The left wall of a driverless stacker's power unit ties its drive end to the battery bay. Measure y forward from the steering axis and z up from the floor.

- It stands on the base at z 70, from y 72 to 173.
- It joins a bulkhead at y 148 to 173 and a front wall at y 368 to 383. The bay's top is at z 792, but beside this wall the bulkhead stops at z 725. The bay's lid hangs down just inside the wall to z 765.
- Mast beams slide past below z 170, coming back as far as y 178.
- A gantry post with a 3 mm wall sits outside, held by M12 screws at y 104, z 301 and 596.
- A lead with a 15 mm plug crosses at (122, 123.5). Four lines up to 12 thick cross at z 203 to 251. They come in at y 118 to 133 and bend forward within the wall, as far as y 142 at its outer face.
- A shackle near the top lifts 11 kN.
- It carries half of the drive wheel's 16 kN, which acts at y 0.
- Indoor use; 120 a year.

The wall is one flat profile, so I laser-cut it from 20 mm S355 and weld it to its neighbours. Bending is small: 8 kN × 383 mm over a section 591 mm deep gives under 3 MPa. The thickness serves the post instead. Its M12 screws thread straight into the plate, and a 20 mm screw still has 17 mm of thread behind the post's wall, with no nuts to reach inside.

Ahead of y 173 the lower edge steps up to z 174, which leaves the sliding beams 4 mm above and 5 mm behind. The top runs at 800 and falls to 765 at the front.

A 32 mm hole passes the single lead with its plug, and there is a second one at (104, 380). The four lines share one window, 58 by 72 mm with rounded corners. A 30 mm hole at (168, 752) takes the shackle, with about 33 mm of plate above it. The bay's lid must come off first, as its edge hangs where the shackle's inner leg goes.

CAD program (build123d, mm):

```python
"""Left side plate, drawn flat: x here is the truck's y, y is its z, and the thickness runs inwards from the outer face on z = 0."""

import math
from functools import cache
from build123d import *

FAR = 3000
BASE_Z = 50
BASE_T = 20
FLOOR = BASE_Z + BASE_T
SIDE_T = 20
SIDE_REAR = 72
BODY_FRONT = 383
SIDE_TOP = 800
SIDE_DROP = 35
LIFTING_HOLE = (168, 752)
BULKHEAD_Y = 148
BULKHEAD_T = 25
BAY_REAR = BULKHEAD_Y + BULKHEAD_T
BEAM_WAY_Z = 174
HARNESS_WAY = (104, 380)
LEG_WAY = 122
CABLE_WAY_D = 32
LEG_CHANNEL = (107, 42, 14)
LEG_RAIL_W, LEG_RAIL_H, LEG_RAIL_T = LEG_CHANNEL
LEG_TOP_T = 6
LEG_Z = FLOOR + LEG_RAIL_W / 2
LEG_TOP_Z = FLOOR + LEG_RAIL_W
LEG_TOP = LEG_TOP_Z + LEG_TOP_T
POST_Y = 104
POST_SCREWS = (301, 596)
LOOP_PAD_T = 8
COUPLING_H = 24
LOOP_LOW = LEG_TOP + LOOP_PAD_T + COUPLING_H / 2
LOOP_WAY = (104, 162, LOOP_LOW - 12, LOOP_LOW + 60)


def outline(*corners):
    """A face from its corners (u, v), or (u, v, radius) where they are rounded."""
    if sum(a[0] * b[1] - b[0] * a[1] for a, b in zip(corners, (*corners[1:], corners[0]))) < 0:
        corners = corners[::-1]
    points, runs = [Vector(c[0], c[1]) for c in corners], []
    for k, (corner, point) in enumerate(zip(corners, points)):
        if len(corner) < 3 or corner[2] <= 0:
            runs.append([point])
            continue
        back, on = (points[k - 1] - point).normalized(), (points[(k + 1) % len(points)] - point).normalized()
        half = math.acos(back.dot(on)) / 2
        reach = corner[2] / math.tan(half)
        runs.append([point + back * reach, point + (back + on).normalized() * (corner[2] / math.sin(half) - corner[2]), point + on * reach])
    edges = []
    for run, following in zip(runs, (*runs[1:], runs[0])):
        if len(run) == 3:
            edges.append(Edge.make_three_point_arc(*run))
        if (following[0] - run[-1]).length > 1e-6:
            edges.append(Edge.make_line(run[-1], following[0]))
    return Face(Wire(edges))


def rectangle(u0, u1, v0, v1, r=0):
    return outline((u0, v0, r), (u1, v0, r), (u1, v1, r), (u0, v1, r))


def rod(d, z0, z1, points=((0, 0),), plane=Plane.XY, mode=Mode.ADD):
    with Locations(*[plane.location * Pos(u, v, z0) for u, v in points]):
        Cylinder(d / 2, z1 - z0, align=(Align.CENTER, Align.CENTER, Align.MIN), mode=mode)


def holes(d, points=((0, 0),), plane=Plane.XY, z0=-FAR, z1=FAR):
    rod(d, z0, z1, points, plane, Mode.SUBTRACT)


def side_plate(hose_way):
    with BuildPart() as side:
        extrude(outline((SIDE_REAR, FLOOR), (BAY_REAR, FLOOR), (BAY_REAR, BEAM_WAY_Z, 10), (BODY_FRONT, BEAM_WAY_Z), (BODY_FRONT, SIDE_TOP - SIDE_DROP, 10), (220, SIDE_TOP, 500), (SIDE_REAR, SIDE_TOP)), SIDE_T)
        holes(30, [LIFTING_HOLE])
        holes(CABLE_WAY_D, [HARNESS_WAY, (LEG_WAY, LEG_Z)])
        holes(12, [(POST_Y, z) for z in POST_SCREWS])
        if hose_way:
            extrude(rectangle(*LOOP_WAY, 12), SIDE_T, mode=Mode.SUBTRACT)
    return side.part


@cache
def make_left_side_plate():
    return side_plate(True)


result = make_left_side_plate()
```
